On each leg of a sheet pack lifter hangs a steel flap that feels the pack's side. This pin is its hinge.

1. The leg's post has two cheeks, 20 mm thick, with outer faces 200 mm apart and holes reamed to 16.2 mm.
2. The flap's two ears, 4 mm thick, lie outside the cheeks. Their inner faces are 203 mm apart and their holes are 16.3 mm.
3. The flap weighs about 9 kg and swings 2.5 degrees. If its switch fails, the closing drive can press 4.2 kN through the hinge.
4. The pin must stay in place under shocks and come out with hand tools, from either side.
5. Dusty halls, no greasing.
6. 24 a year.

The holes call for a 16 mm pin. Two sections share the 4.2 kN, which is 10 MPa in shear, so strength decides nothing and ordinary bright C45 will do. Zinc plating keeps it from rusting fast in the cheeks.

For removal from either side both ends must be alike, so there is no head. Each end has a groove of 12 mm diameter for a standard DIN 6799 clip, 1.3 mm thick. The groove is 0.05 mm wider than the clip.

Over the ears the stack measures 211 mm. I set the grooves' inner edges 212 mm apart, which leaves 1 mm so that the clips don't pinch the flap. Beyond each clip 4 mm of the pin remain to back the groove, including a 1 mm chamfer that leads it in. The length comes to 222.6 mm. It is faced and grooved on a lathe from bar of the finished diameter.

The part in CadQuery (millimetres):

```python
"""Flap pin."""

import cadquery as cq

GAP = 0.5
FLAP_T = 4
FLAP_HALF = 101.5
PIN_D, GRIP, GROOVE, CLIP = 16, 2 * (FLAP_HALF + FLAP_T + GAP), 12, 1.3  # with two DIN 6799 clips
PIN_END, CLIP_PLAY = 4, 0.05


def turned(*profile):
    """Revolves corners (diameter, z) about z."""
    return cq.Workplane("XZ").polyline([(d / 2, z) for d, z in profile]).close().revolve(360, (0, 0), (0, 1))


near, far, end = GRIP / 2, GRIP / 2 + CLIP + CLIP_PLAY, GRIP / 2 + CLIP + PIN_END
half = [(PIN_D, near), (GROOVE, near), (GROOVE, far), (PIN_D, far), (PIN_D, end - 1), (PIN_D - 2, end), (0, end)]

result = turned(*half, *((d, -z) for d, z in half[::-1]))
```
